Four M3 cap screws on a 31 mm circle hold a carbon propeller down on the motor of a spraying drone, and a plate between their heads and the hub has to spread the clamping force. The hub is 40 mm across and flat on top, nothing stands out of its middle, and the plate should not reach past its edge; the rotor pulls up with 100 N and turns with up to 4.5 N m. It lives in spray mist, and with six rotors an aircraft we need 360 a year.

Friction should carry the torque, so that the screws do not work in the carbon. At the screw circle 4.5 N m is 290 N. With a friction coefficient of 0.2 that takes about 1,450 N of clamping, or 360 N a screw, plus 25 N each for lift. Bare M3 heads would put that on four small spots of laminate.

A flat plate does the job, laser-cut from 2.5 mm 6061, tumbled to break its edges and anodised against the spray. Its outline is a 31 mm disc with four lobes of 4.3 mm radius round the screws. Each 5.5 mm head sits fully on metal, with 2.6 mm left outside the 3.4 mm hole. Across the lobes it measures 39.6 mm, just inside the hub.

The middle carries no load, so an 18 mm hole takes it out. The corners between disc and lobes are rounded to 2 mm.

CAD program (build123d, mm):

```python
"""Propeller plate."""

from math import cos, radians, sin
from build123d import *

PROP_PCD = 31
PROP_PLATE = 2.5
CLEAR = {2.5: 2.9, 3: 3.4, 4: 4.5, 5: 5.5}
CUT = Mode.SUBTRACT


def polar(r, angle):
    return r * cos(radians(angle)), r * sin(radians(angle))


def circle_of(r, count, first=0):
    return [polar(r, first + 360 * k / count) for k in range(count)]


PROP_SCREWS = circle_of(PROP_PCD / 2, 4, 45)


def holes(places, d, z0, z1):
    with Locations(*[(x, y, (z0 + z1) / 2) for x, y in places]):
        Cylinder(d / 2, abs(z1 - z0), mode=CUT)


with BuildPart() as part:
    with BuildSketch() as outline:
        Circle(PROP_PCD / 2)
        with Locations(*PROP_SCREWS):
            Circle(4.3)
        fillet([v for v in outline.vertices() if abs(Vector(v).length - PROP_PCD / 2) < 0.01 and min(abs(v.X), abs(v.Y)) > 1], 2)
        Circle(9, mode=CUT)
    extrude(amount=PROP_PLATE)
    holes(PROP_SCREWS, CLEAR[3], 0, PROP_PLATE)

result = part.part
```
